In a welding robot's wrist, motor leads lie in a shallow pocket on the inner face of a cast cheek. The torch cable passes close by. Close the pocket.

Positions are on the cheek's face, from the wrist axis; z up, x across.

- Pocket: radius 38 mm round the axis, narrowing to radius 28 mm round a point 80 mm below.
- Five M3 threads at (z, x) = (45, 0), (−25, ±42) and (−96, ±30).
- The leads leave through a notch in the pocket's rim, on the +x side at z = −66, 22 mm wide and 12 mm deep. A rubber grommet 4 mm thick, 32 to 36 mm from the middle, fills it flush with the face.
- Foam gasket between, 1 mm thick when pressed.
- A rubber boot, 44 mm across, turns in front of the lower half. Its surface comes to within 8 mm of the cheek's face.
- The cable rubs against whatever it touches. Spatter falls in from above.
- One for each of 400 robots a year.

Eight millimetres to a turning boot leave no room for a dished cover. Flat sheet of 1.9 mm on its 1 mm of foam stands 2.9 mm off the cheek, so the boot clears it by 5 mm. The two lowest screws lie 30 mm to the side, outside the boot's 22 mm radius, so their heads never face it.

The outline follows the pocket: radius 51 mm at the wrist axis and 40 mm at the lower end, 171 mm long in all. That gives a sealing strip 12 to 13 mm wide, with the 3.4 mm screw holes about 6 mm in from the edge. Across the notch the foam seals on the grommet alone, 4 mm wide; the cover reaches 6 mm past it.

DC01 stands spatter that would burn through plastic. The laser cuts outline and holes in one pass. Deburring matters more here than on most covers, since a sharp edge would saw into the cable; paint follows.

The part in CadQuery (millimetres):

```python
"""Wrist cover, lying flat: from the wrist axis, the brief's z runs along X and its x along Y. The face at Z = 0 looks to the boot."""

import math
import cadquery as cq

CLEARANCE = {3: 3.4}
CENTRE = (0, 0)


def polar(r, angle, at=CENTRE):
    return at[0] + r * math.cos(math.radians(angle)), at[1] + r * math.sin(math.radians(angle))


THIN = 1.9
WRIST_COVER_OUTLINE = [(0, 0, 51), (-80, 0, 40)]
WRIST_COVER_SCREWS = [(45, 0), (-25, 42), (-25, -42), (-96, 30), (-96, -30)]

(u0, v0, r0), (u1, v1, r1) = WRIST_COVER_OUTLINE
normal = 180 - math.degrees(math.acos((r0 - r1) / (u0 - u1)))  # of the straight from one round end to the other

result = (
    cq.Workplane("XY")
    .moveTo(*polar(r0, normal, (u0, v0)))
    .lineTo(*polar(r1, normal, (u1, v1)))
    .threePointArc((u1 - r1, v1), polar(r1, -normal, (u1, v1)))
    .lineTo(*polar(r0, -normal, (u0, v0)))
    .threePointArc((u0 + r0, v0), polar(r0, normal, (u0, v0)))
    .close()
    .extrude(THIN)
    .faces(">Z")
    .workplane(origin=(0, 0, 0))
    .pushPoints(WRIST_COVER_SCREWS)
    .hole(CLEARANCE[3])
)
```
